A prosthetic knee has two front pivots, and each needs one of these pins: 600 a year. Measure from the leg's centre plane.

A frame reaches 19 mm to either side. It holds two needle bearings without inner rings, for a 10 mm shaft, each 12 mm wide and flush with the frame's side. A 0.5 mm thrust washer lies on each side. Outside these come two links, 5.5 mm thick, with 8 mm holes countersunk to 11.2 mm for M5 screws. The links must be held firmly to the pin, yet keep 0.1 mm of play at each washer.

The links push with up to 3.7 kN together, at every step. Against the frame they turn about 30 degrees at the lower pivot and 130 at the upper one. Sweat may creep in, and the bearings are greased for life.

The needles run straight on the pin, so its surface is a bearing race: 100Cr6, turned, hardened to 60 HRC, ground, and thinly chromed against sweat.

The play comes from the pin's length. Frame, washers and 0.1 mm a side make 19 + 0.5 + 0.1 = 19.6 mm, so the shoulders stand 39.2 mm apart. The links are clamped against them and can't pinch the washers.

Beyond each shoulder an 8 mm journal enters the link and stops 2.3 mm short of its outer face. The screw's head then bears on the link and not on the pin. The M5 threads are 13 mm deep, on a 4.2 mm bore that runs right through.

Each link's 1.85 kN acts about 8.2 mm outside the middle of its bearing. That is 15 N m on 92 mm³, or 165 MPa, which is low for this steel.

The model, in FreeCAD:

```python
"""Front pin."""

import FreeCAD as App
import Part
from FreeCAD import Vector

PIN_D, JOURNAL_D, JOURNAL_SHORT, PIN_FIT = 10, 8, 2.3, 0.01  # the pins slide into reamed holes, up to a shoulder
THRUST_T = 0.5
END_PLAY = 0.1
FORK_OUT = 19
LINK_IN, LINK_T = FORK_OUT + THRUST_T + END_PLAY, 5.5
LINK_OUT = LINK_IN + LINK_T
PIN_THREAD, PIN_TAP_DRILL, PIN_THREAD_L = 5, 4.2, 13
SINK = {3: 6.72, 5: 11.2}  # ISO 10642 heads

PIN_R, JOURNAL_R = (PIN_D - PIN_FIT) / 2, (JOURNAL_D - PIN_FIT) / 2
PIN_MOUTH = SINK[5] - 2 * JOURNAL_SHORT + 0.4  # clear of the screw's head


def journal(shoulder, face):
    """A pin's end in a link that reaches from shoulder to face."""
    end = face - JOURNAL_SHORT
    return [(PIN_R, shoulder - 0.8), (PIN_R - 0.2, shoulder), (JOURNAL_R, shoulder), (JOURNAL_R, end - 0.3), (JOURNAL_R - 0.3, end)]


def tapped_hole(end):
    """A tapped hole down from end, with a 90 degree countersink."""
    return [
        (PIN_MOUTH / 2, end),
        (PIN_THREAD / 2, end - (PIN_MOUTH - PIN_THREAD) / 2),
        (PIN_THREAD / 2, end - PIN_THREAD_L),
        (PIN_TAP_DRILL / 2, end - PIN_THREAD_L),
    ]


end = journal(LINK_IN, LINK_OUT)
half = end + tapped_hole(end[-1][1])
profile = half + [(r, -z) for r, z in reversed(half)]

points = [Vector(r, 0, z) for r, z in profile]
face = Part.Face(Part.makePolygon(points + points[:1]))
pin = face.revolve(Vector(0, 0, 0), Vector(0, 0, 1), 360)

result = pin
Part.show(result)
```
